This plate is the base of a 180 kg indoor robot and ties its lower pieces together. Datum: robot middle at ground level, x toward the casters. The plate's top is at z 27.

- Uprights with M5 end threads: (±290, ±262), (−95, ±262), (105, ±262), (±326.5, ±224).
- Cross-walls at x −95 and 105, M5 threads at y 0, ±150, ±235.
- Drive units: 5 mm pins at (−208, ±184) and (−145, ±184), M5 threads at (−232, ±184), (−175, ±184) and (−118, ±184). Each wheel pushes with up to 300 N.
- Drive wheels: 160 mm, axle at x −195, z 80, inner faces at y ±194; removed sideways.
- Casters: swivels at (222, ±160), reach 96 mm at any angle; fitted from below.
- Camera lenses 85 mm above ground at x −285 and 302 must see 120 mm across.
- Motors on the axle line, y ±58 to ±98, reachable from below. The hatch cover's M4 screws go into this plate at x −228 and −110, y 0 and ±140.
- Other feet with M5 threads: keel of the caster beam (122, 0) and (232, 0); battery socket block (−20, 0) and (30, 0); front scanner and camera stand, x −303 and −253, y −151 and 71; rear camera stand, x 290 and 314, y ±71.
- Charging receiver: M5 screws from above into this plate at (−265.5, 101) and (−265.5, 171).
- Front scanner: a key reaches its screws from below at (−293, −116), (−303, −61), (−263, −54) and (−253, −109).
- Skin inside: 673 x 544, corner radius 34.
- No M5 head may hang below the plate.
- 60 a year.

Openings take almost a third of the plate and leave narrow strips beside them, so I choose 5 mm S235, laser-cut and powder-coated. It measures 672 x 543 mm, half a millimetre inside the skin all round.

M5 heads are countersunk from below. They go about 3 mm deep, which leaves 2 mm of plate under them.

Each drive unit gets a round 5.1 mm hole for its front pin and a 7.1 x 5.2 mm slot for the rear one. The pair sets the axle's direction without forcing the pin spacing. A powder coat of 0.06 to 0.1 mm on each wall would shrink the round hole to 4.90 to 4.98 mm, too tight for the pin, so the pin holes, slots and threads must be masked for coating.

The wheel openings run out through the plate's edge, so a wheel leaves sideways. The caster wells are 196 mm across: a radius of 98 mm passes the whole caster at any swivel angle. That leaves a 13.5 mm strip along the side.

The camera windows are 104 mm across. At the plate's underside a 120 mm view needs 120 x 63/85 = 89 mm. A 106 x 320 mm hatch opening gives access to the motors.

The model, in FreeCAD:

```python
"""Floor plate. z = 0 is its underside, 22 mm above the ground; x and y are the robot's."""

import math
import FreeCAD as App
import Part
from FreeCAD import Vector

SIDES = (-1, 1)  # near and far, or front and rear
CLEAR = {3: 3.4, 4: 4.5, 5: 5.5, 6: 6.6}
COUNTERSINK = {4: 9.2, 5: 11.4}
LENGTH, WIDTH = 681, 548
SKIN = 2
CORNER_R = 36
PANEL_R = 3
EDGE_BREAK = 0.3  # on the cut edges of the skin and the plates
FACE_X, FACE_Y = LENGTH / 2 - 2 * SKIN, WIDTH / 2 - SKIN
PROFILE = 20
SIDE_Y, END_X = FACE_Y - PROFILE / 2, FACE_X - PROFILE / 2
CORNER_POST_X, DOOR_POST_XS, END_POST_Y = 290, (-95, 105), 224
POST_XS = (-CORNER_POST_X, *DOOR_POST_XS, CORNER_POST_X)
PLATE_GAP = 0.5
FLOOR_Z, FLOOR_T = 22, 5
BASE = FLOOR_Z + FLOOR_T
HATCH_X = -169
HATCH_SIZE = (106, 320)
HATCH_LAP = 12
HATCH_SCREW_Y = 140
AXLE_X = -195
WHEEL_D = 160
WHEEL_Y = 194
AXLE_Z = WHEEL_D / 2
WHEEL_GAP = (1.5, 3)
BRACKET_Y = 178
BRACKET_T = 12
BRACKET_SCREW_XS = (-232, -175, -118)
BRACKET_DOWEL_XS = (-208, -145)
DOWEL_SEAT = 5.1
BULKHEAD_EDGE_YS = (-235, -150, 0, 150, 235)
KEEL_FLOOR_XS = (122, 232)
CASTER_X = 222
CASTER_Y = 160
CASTER_WELL = 196
DOOR_X = 5
BLOCK_FOOT_X = 25
FRONT_SCANNER_AT = (-278, -85)
FRONT_SCANNER_TURN = 190
SCANNER_SCREWS = (40, 56)
STAND_SCREW_OUT = 13
STANDS = {"Scanner stand": ((FRONT_SCANNER_AT[0], -40), 196, 70), "Camera stand": ((302, 0), 116, 44)}  # place, span, width
CAMERA_XS = (-285, STANDS["Camera stand"][0][0])
CAMERA_WINDOW, KEY_HOLE = (32, 104), 8
RECEIVER_U = -136
RECEIVER_SIZE = (110, 84, 38)
RECEIVER_SINK = 18
RECEIVER_BACK = RECEIVER_SIZE[2] + RECEIVER_SINK - SKIN
RECEIVER_FOOT_SCREWS = (70, 19)


def grid(dx, dy, at=(0, 0)):
    return [(at[0] + i * dx / 2, at[1] + j * dy / 2) for i in SIDES for j in SIDES]


def pair(x, y=0):
    return [(-x, y), (x, y)]


def shifted(points, by):
    return [(x + by[0], y + by[1]) for x, y in points]


def turned(points, angle):
    turn = App.Rotation(Vector(0, 0, 1), angle)
    return [tuple(turn.multVec(Vector(x, y, 0)))[:2] for x, y in points]


def rounded_block(at, length, width, radius, z=-1, height=FLOOR_T + 2):
    """A block centred on a point in x and y, with rounded upright edges."""
    block = Part.makeBox(length, width, height, Vector(at[0] - length / 2, at[1] - width / 2, z))
    upright = [e for e in block.Edges if abs(e.Vertexes[0].Z - e.Vertexes[1].Z) > height / 2]
    return block.makeFillet(radius, upright)


def slot(at, length, width):
    """A cutter for a slot along x, with its overall length."""
    x, y, z = at[0], at[1], -1
    r, half = width / 2, (length - width) / 2
    outline = Part.Wire([
        Part.LineSegment(Vector(x - half, y - r, z), Vector(x + half, y - r, z)).toShape(),
        Part.Arc(Vector(x + half, y - r, z), Vector(x + half + r, y, z), Vector(x + half, y + r, z)).toShape(),
        Part.LineSegment(Vector(x + half, y + r, z), Vector(x - half, y + r, z)).toShape(),
        Part.Arc(Vector(x - half, y + r, z), Vector(x - half - r, y, z), Vector(x - half, y - r, z)).toShape(),
    ])
    return Part.Face(outline).extrude(Vector(0, 0, FLOOR_T + 2))


def drill(sheet, places, diameter):
    """Holes right through the sheet."""
    return sheet.cut([Part.makeCylinder(diameter / 2, FLOOR_T + 2, Vector(x, y, -1)) for x, y in places])


def countersink(sheet, places, size):
    """Screw holes with their countersinks in the underside."""
    top = COUNTERSINK[size] / 2 + 1  # the 90 degree cone starts 1 mm below the sheet
    tools = []
    for x, y in places:
        at = Vector(x, y, -1)
        tools.append(Part.makeCylinder(CLEAR[size] / 2, FLOOR_T + 2, at).fuse(Part.makeCone(top, 0, top, at)))
    return sheet.cut(tools)


def break_edges(sheet, size, skins=2):
    """Chamfers the cut edges round the largest faces of a sheet piece; with a size of 0 it stays as the laser leaves it."""
    edges = [edge for face in sorted(sheet.Faces, key=lambda f: f.Area)[-skins:] for edge in face.Edges]
    if not size:
        return sheet
    return sheet.makeChamfer(size, [edge for edge in edges if sum(edge.isSame(e) for e in edges) == 1])


POSTS = [(x, s * SIDE_Y) for s in SIDES for x in POST_XS] + grid(2 * END_X, 2 * END_POST_Y)
HATCH_SCREWS = [p for k in (-1, 0, 1) for p in pair((HATCH_SIZE[0] + HATCH_LAP) / 2, k * HATCH_SCREW_Y)]
BRACKET_MID = BRACKET_Y + BRACKET_T / 2
BULKHEAD_EDGES = [(x, y) for x in DOOR_POST_XS for y in BULKHEAD_EDGE_YS]
DOWELS = [(x, s * BRACKET_MID) for s in SIDES for x in BRACKET_DOWEL_XS]
STAND_FEET = {name: grid(width - 20, span + 2 * STAND_SCREW_OUT, at) for name, (at, span, width) in STANDS.items()}
FLOOR_SCREWS = (
    POSTS
    + BULKHEAD_EDGES
    + [(x, s * BRACKET_MID) for s in SIDES for x in BRACKET_SCREW_XS]
    + [(x, 0) for x in KEEL_FLOOR_XS]
    + shifted(pair(BLOCK_FOOT_X), (DOOR_X, 0))
    + STAND_FEET["Scanner stand"]
    + STAND_FEET["Camera stand"]
)
SCANNER_HOLES = grid(*SCANNER_SCREWS)
FRONT_SCANNER_HOLES = shifted(turned(SCANNER_HOLES, FRONT_SCANNER_TURN), FRONT_SCANNER_AT)
RECEIVER_FOOT_X = -FACE_X - SKIN + RECEIVER_BACK + RECEIVER_FOOT_SCREWS[1]
FOOT_SCREWS = [(RECEIVER_FOOT_X, -RECEIVER_U + s * RECEIVER_FOOT_SCREWS[0] / 2) for s in SIDES]
FLOOR_HATCH_SCREWS = shifted(HATCH_SCREWS, (HATCH_X, 0))
PLATE_X, PLATE_Y, PLATE_R = FACE_X - PLATE_GAP, FACE_Y - PLATE_GAP, CORNER_R - SKIN - PLATE_GAP
WELL_Y = WHEEL_Y - WHEEL_GAP[0]


def wheel_chord(z):
    """Half the length of the opening that a drive wheel needs at that height."""
    return math.ceil(math.sqrt((WHEEL_D / 2) ** 2 - (z - AXLE_Z) ** 2)) + WHEEL_GAP[1]


edge_break = EDGE_BREAK

plate = rounded_block((0, 0), 2 * PLATE_X, 2 * PLATE_Y, PLATE_R, 0, FLOOR_T)
openings = [
    rounded_block((AXLE_X, s * PLATE_Y), 2 * wheel_chord(BASE), 2 * (PLATE_Y - WELL_Y), PANEL_R) for s in SIDES
]
openings.append(rounded_block((HATCH_X, 0), *HATCH_SIZE, HATCH_LAP))
openings += [slot(at, DOWEL_SEAT + 2, DOWEL_SEAT + 0.1) for at in DOWELS[1::2]]
openings += [rounded_block((x, 0), *CAMERA_WINDOW, 8) for x in CAMERA_XS]
plate = plate.cut(openings)
plate = drill(plate, [(CASTER_X, s * CASTER_Y) for s in SIDES], CASTER_WELL)
plate = drill(plate, FRONT_SCANNER_HOLES, KEY_HOLE)  # ways to the front scanner's screws
plate = break_edges(plate, edge_break)
plate = countersink(plate, FLOOR_SCREWS, 5)
plate = drill(plate, DOWELS[::2], DOWEL_SEAT)
plate = drill(plate, FOOT_SCREWS, 5)
plate = drill(plate, FLOOR_HATCH_SCREWS, 4)

result = plate
Part.show(result)
```
